- Carries the small servo that pans a robot car's obstacle sensor, so that servo and carrier come off the deck as a unit.
- Datum: middle of the servo's body on the deck's top; x left, y rearward.
- Servo: body 12.2 x 22.5, long side along y, hanging down through the deck. Ears span 32, with M2 screws 28 apart.
- Deck: opening 13.7 x 34 about the datum; M3 holes at x -15.5, y -14, 0 and 14.
- Free deck: forward to y -20.7, rearward to 28, x from -29 to 26, less two 19 mm cable holes centred at x -37.5 and 26.5, y 29.3.
- Turning load: 157 N mm when the servo stalls.
- 10,000 a year; pupils swap servos with a screwdriver and a small spanner.

The part is flat and has one opening and five holes, so it is laser-cut from 3 mm black acrylic with no tool to pay for.

The servo's opening is 12.7 x 23, a quarter millimetre clear all round. The ears lie on top with their M2 screws through 2.4 holes, and the nuts underneath hang in the deck's larger opening.

The plate measures 31 x 40. It stretches to one side to reach the three deck screws. On the other side it overlaps the deck's opening by about 3 mm and rests there, so the servo is supported all round though it is screwed on one side only. At the front it stops 0.7 mm short of the deck's edge.

A stalled servo tries to twist the plate. The outer two screws are 28 apart and take 157 / 28 = 5.6 N each, which is little for M3 in acrylic. The narrowest strip, between the servo's opening and each M2 hole, is 1.3 mm.

The part in CadQuery (millimetres):

```python
"""Servo plate.

The origin lies on the car's centre line, midway between the axles, level with the deck's top; the middle of the servo's body is at x 5.5, y -74.3.
"""

import cadquery as cq

M3_CUT = 3.4
M2_CUT = 2.4
SHEET_T = 3
PAN_X, PAN_Y = 5.5, -69
SERVO_L = 22.5
SERVO_W = 12.2
SERVO_OFFSET = 5.3
SERVO_SCREW_PITCH = 28
SERVO_Y = PAN_Y - SERVO_OFFSET
SERVO_PLATE_W, SERVO_PLATE_L, PLATE_HOLE_X, PLATE_HOLE_PITCH = 31, 40, -10, 14
SERVO_PLATE_HOLES = [(PLATE_HOLE_X, SERVO_Y + k * PLATE_HOLE_PITCH) for k in (-1, 0, 1)]

plate = (
    cq.Workplane("XY")
    .center(0, SERVO_Y)
    .rect(SERVO_PLATE_W, SERVO_PLATE_L)
    .extrude(SHEET_T)
    .edges("|Z")
    .fillet(1)
)

servo_cuts = (
    cq.Workplane("XY")
    .center(PAN_X, SERVO_Y)
    .rect(SERVO_W + 0.5, SERVO_L + 0.5)
    .pushPoints([(0, -SERVO_SCREW_PITCH / 2), (0, SERVO_SCREW_PITCH / 2)])
    .circle(M2_CUT / 2)
    .extrude(SHEET_T)
)

plate_holes = (
    cq.Workplane("XY")
    .pushPoints(SERVO_PLATE_HOLES)
    .circle(M3_CUT / 2)
    .extrude(SHEET_T)
)

result = plate.cut(servo_cuts).cut(plate_holes)
```
